- Holds a small gearmotor down in its plastic cradle.
- Datum: the motor's axis, and the plane of the gearbox's rear face, which is level with the cradle's rim. x runs along the gearbox's long side.
- Gearbox: 12 mm in x by 10 mm in y.
- Behind it stands the motor can, 12 mm round with flats 10 mm apart, and an encoder no larger than the can.
- The encoder's lead is already soldered on: flat, 3.6 mm wide and 0.55 thick, leaving at one end of the 12 mm width. The clamp has to go on past all of this.
- Two bosses, 4.4 mm across, stand level with the rim at x = ±9.5, with pilots for 2 mm thread-forming screws.
- A fall throws the motor against the clamp with about 12 N.
- 60,000 a year, fitted by hand.

The gearbox is rectangular and the can round, so the four corners of the gearbox's rear face stay free beside the can. The clamp is a flat 2 mm plate that presses on those corners. Its hole follows the can with 0.1 mm to spare all round, and so it can slide down over encoder and can.

The lead would catch in that hole. A notch 4 mm wide reaches 0.8 mm past the can, enough for the flat lead. There is one at each end, so the clamp fits either way round.

Two ears, 5.6 mm wide, carry 2.3 mm screw holes over the bosses. The narrowest strip beside the hole is 1.5 mm. With 12 N shared by two screws, ABS is strong enough, and a plain plate moulds without slides.

The model, in build123d:

```python
"""Motor clamp."""

import functools
from build123d import *

CLEAR = 2.3
GEARBOX = (12, 10, 9)
CLAMP_T, CLAMP_EAR, CLAMP_SIZE = 2, 9.5, (16.6, 13.2)
CLAMP_NOTCH = (13.6, 4)  # at both ends of the can's hole: the motor's lead passes as the clamp slips over the encoder


def can_section(grow):
    with BuildSketch() as section:
        Circle(GEARBOX[0] / 2 + grow)
        Rectangle(GEARBOX[0] + 2, GEARBOX[1] + 2 * grow, mode=Mode.INTERSECT)
    return section.sketch


@functools.cache
def make_motor_clamp():  # slips over the can and bears on the gearbox's corners
    with BuildPart() as clamp:
        with BuildSketch() as plate:
            RectangleRounded(*CLAMP_SIZE, 2)
            SlotCenterToCenter(2 * CLAMP_EAR, 5.6)
            add(can_section(0.1), mode=Mode.SUBTRACT)
            RectangleRounded(*CLAMP_NOTCH, 0.5, mode=Mode.SUBTRACT)
            with Locations((-CLAMP_EAR, 0), (CLAMP_EAR, 0)):
                Circle(CLEAR / 2, mode=Mode.SUBTRACT)
        extrude(amount=CLAMP_T)
    return clamp.part


result = make_motor_clamp()
```
